- Carries 96 pistons of a pipetting head, 12 x 8 at 9 mm pitch, and moves them together: 17 mm up and 9 mm down from zero.
- Datum: middle of the array, and the underside of the cap above as height 0.
- Pistons: 4 mm stem, head 6 mm across and 2 mm high. Each runs in its own fixed sleeve, drags about 3 N and must not lift off its seat when the stroke reverses.
- Cap: 12 mm thick. A sponge pad, flush with its underside, is to be squeezed 0.7 mm by every head.
- Bushes of 8 mm outside reach down to height -4 at (±27, ±40).
- At the lowest position a fixed plate stops this one at height -8.
- From 2 mm below zero it must push down four 7 mm bolt heads at (±45, ±40). At zero their tops are at height -15. Force: 330 N together.
- Fixed arms stand at x = ±55.
- 150 a year.

Ninety-six pistons in fixed sleeves can't all match a rigid plate, so the heads are free to float sideways. Stem holes are 4.3 mm and head seats 6.5 mm, which lets each piston centre itself. Along the stroke there is no freedom: seats are 1.3 mm deep for 2 mm heads, so every head stands 0.7 mm proud and the sponge holds it down.

The plate is milled from 6061-T6, 109 x 92 x 8 mm. The end stop sets the thickness, and the width leaves 0.5 mm to each arm. Between head seats, 2.5 mm of metal remains.

Four M4 x 25 screws at the corners clamp the cap. They pass its 12 mm, fill 8 mm of thread here and stand out 5 mm below. Their tips reach the bolt heads after 2 mm of travel and push them, about 83 N each (330 / 4), so no separate pushers are needed. Holes of 8.4 mm clear the bushes.

CAD program (CadQuery, mm):

```python
"""Piston plate. Here z = 0 is its underside, height -8 in the brief; the cap lies on z = 8."""

import cadquery as cq

PLATE = 12
PITCH, COLUMNS, ROWS = 9, 12, 8
HEAD_W = 67
HEAD_D = 46
EDGE_Y = 40
INNER_PLATE = (2 * (HEAD_W - PLATE) - 1, 2 * HEAD_D)
HOLDER_T = 8
PISTON_D = 4
PISTON_HEAD = (6, 2)
PAD_SQUEEZE = 0.7
BUSH = (8, 16)

RODS = (6 * PITCH, 2 * EDGE_Y)
BOLTS = (10 * PITCH, 2 * EDGE_Y)
CAP_SCREW_D = 4  # their tips push the stripper bolts, and are wider than the sockets in these

result = (
    cq.Workplane("XY")
    .box(*INNER_PLATE, HOLDER_T, centered=(True, True, False))
    .edges("|Z")
    .fillet(3)
    .faces(">Z")
    .workplane(origin=(0, 0, HOLDER_T))
    .rarray(PITCH, PITCH, COLUMNS, ROWS)
    .cboreHole(PISTON_D + 0.3, PISTON_HEAD[0] + 0.5, PISTON_HEAD[1] - PAD_SQUEEZE)  # the heads float sideways, so the pistons centre in their sleeves
    .faces(">Z")
    .workplane(origin=(0, 0, HOLDER_T))
    .rarray(*RODS, 2, 2)
    .hole(BUSH[0] + 0.4)
    .faces(">Z")
    .workplane(origin=(0, 0, HOLDER_T))
    .rarray(*BOLTS, 2, 2)
    .hole(CAP_SCREW_D)
)
```
